The lifting base of an enclosed generator set has two long steel rails, bolted to the fuel tank below. This part joins the rails at the air intake end. Heights run from the underside of the base, widths from its centreline.

- Join two outward-facing channels, 220 mm high and 8 mm thick, cut square. Their webs' inner faces are at ±1,169 mm. The lower flanges reach ±1,265 mm, the upper ones ±1,225 mm.
- Keep the rails in place while the base is handled alone, so that M16 bolts still enter their 17.5 mm holes. The first holes are 125 mm from the rail ends.
- Keep the flanges square to each other: a louvre module stands on the upper ones, screwed down at ±1,211 mm.
- Close the space between the rails against wind and rain.
- Stay below the module, at 220 mm, and within the road width of 2,590 mm.
- No lifting load: the lugs are 1,880 mm away.
- 300 needed a year, for outdoor use.

Two open channels need a tie at their ends, and the gap between them needs a cover. One flat plate does both, so I cut it from 10 mm S235 and weld it across the rail ends.

The outline follows the rails. It is 2,530 mm wide at the bottom, level with the lower flanges, and 2,450 mm at the top, level with the upper ones. Web and both flanges of each rail therefore meet the plate and can be welded to it. This holds the flanges square where the louvre module bears 34 mm outboard of the web, and it keeps the rails from spreading before the base is bolted to the tank.

Each upper corner slopes off over the last 40 mm of height. A plain rectangle would leave an ear there that stands 40 mm past the upper flange and joins nothing. The foot of each slope is rounded to 20 mm. The full width leaves 60 mm to the road limit.

The model, in CadQuery:

```python
"""Base rear end."""

import cadquery as cq

FOOT_Y = 1265
BASE_H = 220
BASE_END_T = 10
WALL_Y = 1225

end = (
    cq.Workplane("YZ")
    .polyline(
        [
            (FOOT_Y, 0),
            (FOOT_Y, BASE_H - 40),
            (WALL_Y, BASE_H),
            (-WALL_Y, BASE_H),
            (-FOOT_Y, BASE_H - 40),
            (-FOOT_Y, 0),
        ]
    )
    .close()
    .extrude(BASE_END_T)
    .edges("|X and (>Y or <Y) and (not <Z)")
    .fillet(20)
)

result = end
```
